- A short post that stands out square from the side of a model submarine's sail, near its top, as the customer's lines show.
- It sits on a flat round seat, at least 12.6 mm in diameter. In the middle of the seat is an M6 threaded insert, 8 mm long. Where the seat stands above the skin, there is 4 mm of free depth behind it. Where the seat is sunk, the hole runs through to a like seat on the sail's other side, and the two inserts are only 2 mm apart.
- At some places the seat lies 5.8 mm below the sail's skin, in a round pocket of 12.6 mm diameter, at others about 3 mm above it. The post must show at least 15 mm beyond the skin at its centre everywhere, and stand no more than 30 mm off its seat.
- It meets fresh water at 2 m/s, under a newton of drag, and people's hands.
- Four a year.

With next to no load, the pocket and the insert set the shape. The body is 12 mm in diameter, which leaves 0.3 mm all round in the pocket. At 24 mm long it still shows 18 mm where the seat is sunk by 5.8.

Stainless 316 needs no coating in fresh water, and hands can't wear a finish off it. The post is turned from bar in one piece with its thread.

The M6 stem is 8 mm long, to match the insert, and its outer 6 mm are threaded. An undercut of 4.5 mm diameter and 2 mm width lies under the shoulder, so the thread can run out and the shoulder closes flat on the seat. The outer end has a 1.5 mm chamfer for the hands.

CAD program (OpenSCAD, mm):

```openscad
// Sail stud.

$fn = 96;

STUD_D = 12;
STUD_L = 24;
STUD_THREAD = 8;
THREAD_R = 3;
THREAD_CHAMFER = 0.7;
GROOVE_R = 2.25;
GROOVE_W = 2;
LEAD_IN = 0.5;
TOP_CHAMFER = 1.5;

// The half section (r, z) of the stud, with the groove under its shoulder.
module section() {
    polygon([
        [0, -STUD_THREAD],
        [THREAD_R - THREAD_CHAMFER, -STUD_THREAD],
        [THREAD_R, -STUD_THREAD + THREAD_CHAMFER],
        [THREAD_R, -GROOVE_W],
        [GROOVE_R, -GROOVE_W],
        [GROOVE_R, 0],
        [STUD_D / 2 - LEAD_IN, 0],
        [STUD_D / 2, LEAD_IN],
        [STUD_D / 2, STUD_L - TOP_CHAMFER],
        [STUD_D / 2 - TOP_CHAMFER, STUD_L],
        [0, STUD_L]
    ]);
}

rotate_extrude() section();
```
